When the front cover of a panelboard is off for work on the neutral terminals, this second cover must still hide the live phase lugs, at x = -257 to 189, y = 148 to 212 mm, and the main joint at (-34.5, 69), yet leave the neutral screws beyond x = 341 open. Here y runs toward the feeder from the face of an upright 3.2 mm board, which has two slots 49.2 × 4.2 mm at x = ±150; two seats level with the slots' lower edges have M6 threads at (-254, 243.8) and (286, 243.8), on brackets that start at y = 223.8 and rise beyond x = -270 and 302. Other brackets stand against the board at x = -309 to -241 and 200 to 268. More than 13 mm above the seats their flanges reach out to y = 25, and a fixed steel wall on them reaches y = 30.3 where x is below -273 or from 196 to 236; 30.6 mm above the seats, a fixed lip of the front overhangs everything beyond y = 254.8. The joint's bolt ends 4.3 mm below the seats, and the part must come out forward after a short slide toward the feeder; 2,000 a year, dry indoor air.

It lies over live lugs and is handled close to them, so it must insulate even if it is dropped. I rout it from flat 3.2 mm GPO-3 laminate, which passes over the joint's bolt with 4.3 mm to spare.

Two tongues, 44 mm wide, hold one edge in the board's slots, so only two screws are needed, both at the feeder's end. The tongue tips stand 3 mm beyond the board. A slide of 10 mm brings them 3.8 mm clear of it. The far edge is then at y = 272.8, 18 mm under the front's lip, so the panel is raised 26 mm, drawn back 25 mm over the board and then lifted out.

The outline follows from that slide. Next to the board the panel narrows to x = -234 to 193 and passes between the brackets with 7 mm at each side, and 3 mm from the wall on the right. Its wider part starts at y = 23.8, below the brackets' flanges; the slide takes it to 33.8, which is 3.5 mm past the wall. At the feeder's end its edges stay 3.5 mm from the rising steps, and the shoulder on the left stops 13.5 mm short of its bracket: 10 for the slide and 3.5 spare.

The right edge ends at x = 298.5, so the neutral screws stay open.

CAD program (CadQuery, mm):

```python
"""Safety panel. Covers the joint and the phases' lugs, and leaves the neutral bar's screws open. Two tongues stand in the lug barrier;
with its two screws out it slides clear of that, rises, moves back from under the front's lip and lifts out through the door opening.
x and y start at the cabinet's middle: x is 65 less than from midway between the slots, and y is 176.2 more than from the feeder's side
of the lug barrier, the upright board. z = 0 is the panel's front face, 3.2 above the seats."""

import cadquery as cq


def spaced(count, pitch, middle=0):
    """Evenly spaced places about a middle."""
    return [middle + pitch * (i - (count - 1) / 2) for i in range(count)]


COVER_HOLE = 8  # wide clearance for M6 screws that are placed across bends
FAR_SCREW_Y = 420
FAR_SCREW_X = (-353, 255)
PAN_X = -65
BOARD_T = 3.2
SAFETY_X = -383
SAFETY_Y = (180, 439)
SAFETY_INSET = 34
SAFETY_NECK_X, SAFETY_NECK_Y, SAFETY_SLIDE = (-299, 128), 200, 10  # the panel narrows between the barrier brackets
SAFETY_CLEAR, BOARD_CORNER, BOARD_ROOT = 3.5, 6, 3.5
PANEL_TONGUES = spaced(2, pitch=300, middle=PAN_X)
PANEL_TONGUE_W = 44
PANEL_TONGUE_Y = 170
COVER_BRACKET_W = 40
COVER_STEP_X = -18

(near, far), (neck_left, neck_right), half = SAFETY_Y, SAFETY_NECK_X, PANEL_TONGUE_W / 2
shoulder, beside = FAR_SCREW_Y - COVER_BRACKET_W / 2 - SAFETY_CLEAR - SAFETY_SLIDE, SAFETY_CLEAR - COVER_STEP_X
left, right = FAR_SCREW_X[0] + beside, FAR_SCREW_X[1] - beside
corners = [(neck_right, near), (neck_right, SAFETY_NECK_Y), (right, SAFETY_NECK_Y), (right, far), (left, far), (left, shoulder),
           (SAFETY_X, shoulder), (SAFETY_X, SAFETY_NECK_Y), (neck_left, SAFETY_NECK_Y), (neck_left, near)]
screws = [(FAR_SCREW_X[0] + SAFETY_INSET, FAR_SCREW_Y), (FAR_SCREW_X[1] - SAFETY_INSET, FAR_SCREW_Y)]

tongues = (
    cq.Workplane("XY")
    .pushPoints([(x, near) for x in PANEL_TONGUES])
    .rect(PANEL_TONGUE_W, 2 * (near - PANEL_TONGUE_Y))
    .extrude(-BOARD_T)
)

# the tips and roots of the tongues
tongue_corners = cq.selectors.BoxSelector(
    (PANEL_TONGUES[0] - half - 1, PANEL_TONGUE_Y - 1, -BOARD_T - 1),
    (PANEL_TONGUES[-1] + half + 1, near + 1, 1),
)

panel = (
    cq.Workplane("XY")
    .polyline(corners)
    .close()
    .extrude(-BOARD_T)
    .edges("|Z")
    .fillet(BOARD_CORNER)
    .union(tongues)
    .edges("|Z")
    .edges(tongue_corners)
    .fillet(BOARD_ROOT)
    .faces(">Z")
    .workplane(origin=(0, 0, 0))
    .pushPoints(screws)
    .hole(COVER_HOLE)
)

result = panel
```
